A therapist limits an ankle brace by moving this pin, without tools, from one hole of the hinge to another. Counted inward from the dial's outer face, it passes 3.7 mm of dial and 2 mm of steel plate, both with 3.1 mm holes, then a 3.2 mm gap in which a bar 2.5 mm thick moves with a slot 3.3 mm wide, and ends in a plate 2 mm thick, tapped M3. Nothing may stick out behind that plate. The hole lies 11.5 mm from the hinge axis, where a rivet head of 11 mm diameter stands on the dial. The slot's end strikes the pin with 1,260 N; if only one of the hinge's two pins is fitted, with twice that. It takes 4,000 pieces to cover a year.

The pin is held on both sides of the moving bar, so 1,260 N bends it only across the 3.2 mm gap: 630 N x 0.98 mm / 2.65 mm³ = 232 MPa on a 3 mm shank. With one pin missing that doubles to 465 MPa, which mild steel doesn't bear. I turn it from 42CrMo4 and harden it.

The shank is 10.9 mm long, the sum of the stack, so the tip ends flush with the tapped plate. Only the last 2.5 mm is threaded; nearly all of the bar's thickness meets plain steel. A 0.3 mm chamfer helps the tip find its thread.

The head is 5 mm in diameter, which leaves 3.5 mm to the rivet head, and 4 mm high. It is knurled for the fingers.

CAD program (CadQuery, mm):

```python
"""Stop screw. Its head seats on the dial, and its tip ends flush with the tapped plate."""

import cadquery as cq

UPRIGHT_T = 2
FOOT_UPRIGHT_T = 2.5
HINGE_WASHER = 0.5
DIAL_T = 3.7
STOP_D = 3
STOP_HEAD_D = 5
STOP_HEAD = 4
STOP_CHAMFER = 0.3
HINGE_PLAY = 0.2
SLEEVE_LENGTH = HINGE_WASHER + FOOT_UPRIGHT_T + HINGE_PLAY
HINGE_GRIP = DIAL_T + 2 * UPRIGHT_T + SLEEVE_LENGTH

head = cq.Workplane("XY").circle(STOP_HEAD_D / 2).extrude(STOP_HEAD)
shank = (
    cq.Workplane("XY")
    .circle(STOP_D / 2)
    .extrude(-HINGE_GRIP)
    .faces("<Z")
    .edges()
    .chamfer(STOP_CHAMFER)
)

result = head.union(shank)
```
